The patient's left foot stands on this plate while a gait trainer moves it through each step. It hangs from one axle, on its outer side.

Datum: the axle's axis at its flange face; "in" is toward the machine's middle.
- Flange: 70 mm across, 20 mm pilot, four M8 on 54 mm, two 10 mm dowels 50 mm apart on a line that falls 15° toward the heel; the M8s lie at 45° to that line.
- Standing surface: 88 mm below the axle. The foot's middle is 98 mm in and 150 mm behind.
- Centred there, along the foot: two magnets 32 x 7 mm, 140 mm apart; two locating studs with 12.04 mm shanks, pressed in, 210 mm apart; a switch 32 x 20 x 8 mm, whose lead leaves toward the axle's side.
- The other foot passes 200 mm in; keep 25 mm clear of that plane.
- Load: 1,500 N on the foot. Keep it light, as it swings 50 times a minute, in turn with its twin.
- 60 a year.

An L bent from one plate joins sole and axle without a weld in the most loaded corner. I use 12 mm aluminium 5052, laser cut and bent on a 24 mm inner radius, twice its thickness.

The foot's load acts 92 mm from the middle of the upright cheek: 1,500 N x 92 mm = 138 N m. If only the flange's 70 mm of width carried it, the stress would be 82 MPa.

A push at the foot's middle also twists the joint by 1,500 N x 150 mm = 225 N m. The two dowels take that as 4.5 kN each, so their holes are reamed together with the axle's flange. The sole is 255 mm long and ends 32 mm from the plane where the other foot passes. Magnets, studs and switch sit in through holes, which the laser cuts, and a 10 mm slit lets the lead out. The studs are a press fit, which a laser can't hold in 12 mm plate, so their holes are cut small and reamed to 12 H7.

The part in FreeCAD (millimetres):

```python
"""Left footplate. x toward the heel, y up from the axle, z outward from the machine's middle. The axle's flange face lies at z = 200."""

import math
import FreeCAD as App
import Part
from FreeCAD import Vector

HORN_ANGLE = -15
PILOT_D = 20
PEDAL_FLANGE = 70
PEDAL_PCD = 54
DOWEL_D = 10
DOWEL_PITCH = 50
SOLE_DROP = 88
SOLE_TOE = 20
SOLE_HEEL = 275
SOLE_W = 140
SOLE_T = 12
SOLE_R = 24
SOLE_BROW = 90  # the cheek keeps its full height so far behind the axle
FOOT_X = 102
PEDAL_X = 200
BINDING_AT = 150
POT_D = 32
POT_PITCH = 140
DOME_SHANK = 12
DOME_PITCH = 210
RELEASE_SWITCH = (32, 20, 8)
SLIT_W = 10
SLIT_L = 48
CLEAR = {3: 3.4, 4: 4.5, 5: 5.5, 6: 6.6, 8: 9, 10: 11, 12: 13.5}  # ISO 273 medium
X, Y, Z = Vector(1, 0, 0), Vector(0, 1, 0), Vector(0, 0, 1)


def turn(degrees):
    return Vector(math.cos(math.radians(degrees)), math.sin(math.radians(degrees)), 0)


def ring(pcd, start=45):
    return [turn(start + 90 * k) * (pcd / 2) for k in range(4)]


def rounded(corners):
    """A flat face by its corners (x, y, z, radius); radius 0 leaves a corner sharp."""
    points = [Vector(*c[:3]) for c in corners]
    spans, arcs = [], []
    for k, p in enumerate(points):
        r = corners[k][3]
        if not r:
            spans.append((p, p))
            continue
        u = (points[k - 1] - p).normalize()
        v = (points[(k + 1) % len(points)] - p).normalize()
        half = u.getAngle(v) / 2
        reach = r / math.tan(half)
        middle = p + (u + v).normalize() * (r / math.sin(half) - r)
        spans.append((p + u * reach, p + v * reach))
        arcs.append((k, middle))
    arcs = dict(arcs)
    edges = []
    for k, (start, end) in enumerate(spans):
        if k in arcs:
            edges.append(Part.Arc(start, arcs[k], end).toShape())
        edges.append(Part.LineSegment(end, spans[(k + 1) % len(spans)][0]).toShape())
    return Part.Face(Part.Wire(edges))


def pierced(d, t, places, normal):
    """The rooms of holes square through a sheet, at places on one of its faces."""
    return [Part.makeCylinder(d / 2, 2 * t + 1, place - normal * (t + 0.5), normal) for place in places]


def window(w, h, r, t, place):
    """The room of a round-cornered opening square through the sole, at a place on its outer face."""
    outline = rounded([(place.x + a * w / 2, place.y - t - 0.5, place.z + b * h / 2, r)
                       for a, b in ((1, 1), (-1, 1), (-1, -1), (1, -1))])
    return outline.extrude(Y * (2 * t + 1))


low, inner, rear, front = -SOLE_DROP - SOLE_T, FOOT_X - SOLE_W / 2, SOLE_HEEL - 75, -PEDAL_FLANGE / 2 - 10
bend_top = low + SOLE_T + SOLE_R
bend_z = PEDAL_X - SOLE_T - SOLE_R

sole = rounded([
    (SOLE_TOE, low, inner, 35),
    (SOLE_HEEL, low, inner, 35),
    (SOLE_HEEL, low, bend_z, 0),
    (SOLE_TOE, low, bend_z, 0),
]).extrude(Y * SOLE_T)

cheek = rounded([
    (SOLE_TOE, bend_top, PEDAL_X, 0),
    (rear, bend_top, PEDAL_X, 0),
    (rear, bend_top + 24, PEDAL_X, 20),
    (SOLE_BROW, 40, PEDAL_X, 20),
    (front, 40, PEDAL_X, 20),
    (front, -18, PEDAL_X, 20),
    (SOLE_TOE, bend_top + 13, PEDAL_X, 20),
]).extrude(Z * -SOLE_T)

strip = Part.Face(Part.makePolygon([
    Vector(SOLE_TOE, low, bend_z),
    Vector(rear, low, bend_z),
    Vector(rear, low + SOLE_T, bend_z),
    Vector(SOLE_TOE, low + SOLE_T, bend_z),
    Vector(SOLE_TOE, low, bend_z),
]))
bend = strip.revolve(Vector(SOLE_TOE, bend_top, bend_z), X * -1, 90)

part = sole.multiFuse([bend, cheek]).removeSplitter()

middle, (long, wide, _) = Vector(BINDING_AT, low, FOOT_X), RELEASE_SWITCH
axle = Z * PEDAL_X
rooms = pierced(PILOT_D, SOLE_T, [axle], Z)
rooms += pierced(CLEAR[8], SOLE_T, [axle + p for p in ring(PEDAL_PCD, HORN_ANGLE + 45)], Z)
rooms += pierced(DOWEL_D, SOLE_T, [axle + turn(HORN_ANGLE) * (a * DOWEL_PITCH / 2) for a in (-1, 1)], Z)
for d, pitch in ((POT_D + 0.2, POT_PITCH), (DOME_SHANK, DOME_PITCH)):
    rooms += pierced(d, SOLE_T, [middle + X * (a * pitch / 2) for a in (-1, 1)], Y)
rooms.append(window(long + 0.2, wide + 0.2, 2, SOLE_T, middle))
rooms.append(window(SLIT_W, SLIT_L, 4, SOLE_T, middle + Z * (SLIT_L / 2)))  # for the switch's lead
for room in rooms:
    part = part.cut(room)

result = part.removeSplitter()
Part.show(result)
```
